- 120,000 a year, two in each robotic mower.
- Carries the charging current from a sprung dock contact to a lead inside the tail: 6 A at up to 25.6 V.
- Sits in a plastic boss 7.6 long, whose hole narrows to 3.91 mm. It is pushed in from outside until it seats on the flat outer face, which is the datum.
- The lead is joined to its inner end, which must stand at least 3 mm out of the boss.
- The second contact is 18 mm away, centre to centre, and must stay well apart from it in the wet.
- The dock finds its target only to within a few millimetres, and wipes across it at every charge.
- Rain, fertiliser and wet grass.

A plain headed stud does the whole job. It is cold headed from brass wire, which wastes almost no metal at this number, then nickel plated against corrosion.

The shank is 4 mm across. Its 12.6 mm² carry 6 A at about 0.5 A/mm², so it stays cool. Against the 3.91 mm waist of the hole it has 0.09 mm of squeeze. At 11 mm long it leaves 3.4 mm behind the boss for the lead, and a small taper at the tip starts it in the hole.

The head is 8.6 mm across and 1.6 mm high. That gives the dock's contact a target with some tolerance, and still leaves 9.4 mm between the two heads. Its outer edge is rounded by 0.6 mm, so the sprung contact slides over it without catching.

The part in build123d (millimetres):

```python
"""Charging contact."""

import math
from build123d import *

CONTACT = (4, 11, 8.6, 1.6)


def outline(corners, z=0):
    """A closed wire at height z through (x, y, corner radius)."""
    points, turns = [Vector(c[0], c[1], z) for c in corners], []
    for k, p in enumerate(points):
        radius = corners[k][2] if len(corners[k]) > 2 else 0
        u, v = (points[k - 1] - p).normalized(), (points[(k + 1) % len(points)] - p).normalized()
        half = math.radians(u.get_angle(v)) / 2
        reach = radius / math.tan(half)
        turns.append((p + u * reach, p + (u + v).normalized() * (radius / math.sin(half) - radius), p + v * reach) if radius else (p,))
    edges = []
    for turn, following in zip(turns, turns[1:] + turns[:1]):
        edges += [Edge.make_three_point_arc(*turn)] if len(turn) > 1 else []
        edges.append(Edge.make_line(turn[-1], following[0]))
    return Wire(edges)


def turned(profile, at=(0, 0)):
    """A solid of revolution about Z from (radius, z, corner radius)."""
    return Pos(*at[:2]) * Solid.revolve(Plane.XZ * Face(outline(profile)), 360, Axis.Z)


def stud(d, length, head_d, head_h):
    return turned([(0, -length), (d / 2 - 0.4, -length), (d / 2, 0.6 - length), (d / 2, 0), (head_d / 2, 0, 0.2), (head_d / 2, head_h, 0.6), (0, head_h)])


with BuildPart() as contact:
    add(stud(*CONTACT))

result = contact.part
```
